Job: guide the sliding stem of a gripper's wedge, centre the gripper's body on its flange, and stop the wedge when the jaws are closed.

All heights are from the flange's front face. The flange has a 22 mm H7 bore with a 0.3 mm chamfer at its mouth, free to 5 mm below that face. The body sits on the face with a 24 mm H7 seat 3.3 mm deep, followed by a 22 mm chamber up to 14.5 mm.

The wedge's stem is 8.94 mm in diameter. When closed, the wedge's rear face must rest 11.4 mm up, and its stem reaches down to 1.4 mm. A lock nut 2 mm thick and 8.1 mm across corners sits under the stem, on a 6.35 mm screw. All of these travel 3.9 mm upward and back.

The stop may see 340 N downward. The stem runs greased, for years. The ring must stay put when the body is taken off. Mass counts on a robot arm. We build 2,000 grippers a year, with one ring in each.

Three diameters have to share one axis, so spigot, collar and bore are turned in one chucking from 6061 bar. The spigot is 22.05 mm and presses into the flange; the collar, at 23.97 mm, slips into the body's seat.

The collar is 3 mm high in a 3.3 mm seat. It therefore rests on the flange and not on the body, and hands the stop load straight down: 340 N on about 50 mm² is 7 MPa.

A 13 mm hub rises to 11.4 mm and meets the wedge. Its 9 mm bore gives the stem 0.06 mm of play before coating, and is wide enough for the lock nut to follow the stem in. Hard anodising gives the bore a wearing surface; spigot and collar are masked to keep their fits.

From below, an 18 mm hollow 4 mm deep takes out mass. The 2 mm web left over it carries 340 / (π × 13 × 2) = 4 MPa in shear.

The model, in CadQuery:

```python
"""Guide ring. z = 0 is the spigot's lower end, 3 mm below the flange's front face.

FACE_Z, WEDGE_Z and GUIDE_Z count from the flange's rear face.
"""

import math
import cadquery as cq

PILOT_D = 22  # NEMA 17 pilot
FIT = 0.03  # comes off the collar's diameter, so that it slips into the body's seat
LEAD_IN = 0.3
EDGE = 0.2
FLANGE_T = 7
BODY_L = 24.5
COVER_T = 1.5  # it is the open stop, and bears the full thrust
STROKE = 3  # rated, of each jaw: 6 on the diameter
RAMP = 40  # to the axis
OVERRUN = 0.3  # the wedge runs this much further before the open stop, so that the play of ramps and slots doesn't come off the stroke
RAMP_RATIO = math.tan(math.radians(RAMP))
TRAVEL = STROKE / RAMP_RATIO + OVERRUN
WEDGE_H = 7.7
STEM_D = 9
GUIDE_COLLAR_D, GUIDE_COLLAR_L = 24, 3
GUIDE_PRESS = 0.05  # its spigot is pressed into the flange, and its collar centres the body
GUIDE_SPIGOT_L = 3
GUIDE_HOLLOW_D, GUIDE_HOLLOW_L = 18, 4
GUIDE_HUB_D = 13
FACE_Z = FLANGE_T + BODY_L
WEDGE_Z = FACE_Z - COVER_T - TRAVEL - WEDGE_H
GUIDE_Z = FLANGE_T - GUIDE_SPIGOT_L
GUIDE_L = WEDGE_Z - GUIDE_Z


def guide_ring_outside():
    spigot, collar, hub, top = (PILOT_D + GUIDE_PRESS) / 2, (GUIDE_COLLAR_D - FIT) / 2, GUIDE_HUB_D / 2, GUIDE_SPIGOT_L + GUIDE_COLLAR_L
    return [(spigot - LEAD_IN, 0), (spigot, LEAD_IN), (spigot, GUIDE_SPIGOT_L), (collar, GUIDE_SPIGOT_L), (collar, top - LEAD_IN),
            (collar - LEAD_IN, top), (hub, top), (hub, GUIDE_L - EDGE), (hub - EDGE, GUIDE_L)]


bore = STEM_D / 2
result = (
    cq.Workplane("XZ")
    .polyline(guide_ring_outside() + [(bore + LEAD_IN, GUIDE_L), (bore, GUIDE_L - LEAD_IN), (bore, GUIDE_HOLLOW_L),
                                      (GUIDE_HOLLOW_D / 2, GUIDE_HOLLOW_L), (GUIDE_HOLLOW_D / 2, 0)])
    .close()
    .revolve(360, (0, 0, 0), (0, 1, 0))
)
```
